Sizes count from the bore axis and the valve's middle plane.

- Job: carry a sliding steel gate when line pressure pushes it sideways, and keep it off the iron body.
- Gate: 186 mm wide, 8 mm thick, centred on the middle plane, with 0.5 mm of play wanted on each face. It slides along y; shut, its full thickness ends 92 mm below the axis.
- Body: the iron beside the gate lies 5.5 mm from the middle plane. A bed is sunk in it to 9.5 mm: a 216 mm circle cut by flats 187 mm apart, with 8 mm corner radii.
- A rubber sleeve fills the middle of the bed, 184 mm across.
- Iron behind the bed: 16.5 mm from 96 mm radius outward, thinner inside.
- Two pieces share each bed, one above the axis and one below. Each carries up to 11 kN.
- Abrasive slurry in water, 60 °C.
- 2,400 a year.

The piece has to slide against stainless steel in dirty water without scoring it. Acetal does this unlubricated, and sheet planed to 5 mm fills the bed from 9.5 mm to 4.5 mm. That gives the gate its 0.5 mm of play and holds it 1 mm clear of the iron.

The outline is a crescent with 0.3 mm of play to the bed and the sleeve's seat. It ends 26 mm from the axis, where it is still 4.6 mm wide; carried on to the axis it would thin to a sliver under 1 mm. The shut gate covers about 2,300 mm² of the lower piece, so 11 kN gives 5 MPa on average.

Two M4 countersunk screws hold it, on a 200 mm circle where the iron behind is thick. The countersinks are 11 mm wide, so the heads lie 1 mm below the sliding face and wear can't bring them to the gate soon.

It is laser cut, then drilled and countersunk. The sheet is bought planed to 5 mm, within 0.1 mm: as extruded it can be 0.7 mm over, and 0.5 mm over on both sides of the gate would already take up all the play.

CAD program (CadQuery, mm):

```python
"""Gate guide. z counts from the face that the gate slides on."""

import math

import cadquery as cq

SEAT_D = 184
SLOT_W = 187
GUIDE_D = 216
GUIDE_T = 5
GUIDE_TIP = 26
GUIDE_PLAY = 0.3
BED_R = 8
GUIDE_CIRCLE, GUIDE_ANGLE, GUIDE_SINK = 200, 40, 1
M4_HOLE = 4.5
M4_HEAD = 8.96
GUIDE_SCREWS = [
    (GUIDE_CIRCLE / 2 * math.cos(math.radians(a)), GUIDE_CIRCLE / 2 * math.sin(math.radians(a)))
    for a in (90 - GUIDE_ANGLE, 90 + GUIDE_ANGLE)
]


def guide_bed(play=0):
    """The sunk field round the bore in which both guides of a half lie."""
    slot = cq.Workplane("XY").rect(SLOT_W - 2 * play, GUIDE_D + 2).extrude(GUIDE_T)
    return (
        cq.Workplane("XY")
        .circle(GUIDE_D / 2 - play)
        .extrude(GUIDE_T)
        .intersect(slot)
        .edges("|Z")
        .fillet(BED_R)
    )


bore = cq.Workplane("XY").circle(SEAT_D / 2 + GUIDE_PLAY).extrude(GUIDE_T)
below_tips = (
    cq.Workplane("XY")
    .box(GUIDE_D, GUIDE_D, GUIDE_T, centered=(True, False, False))
    .translate((0, GUIDE_TIP - GUIDE_D, 0))
)

guide = guide_bed(GUIDE_PLAY).cut(bore).cut(below_tips)

# The workplane looks down, so its y axis runs against the part's
guide = (
    guide.faces("<Z")
    .workplane(origin=(0, 0, 0))
    .pushPoints([(x, -y) for x, y in GUIDE_SCREWS])
    .cskHole(M4_HOLE, M4_HEAD + 2 * GUIDE_SINK, 90)
)

result = guide
```
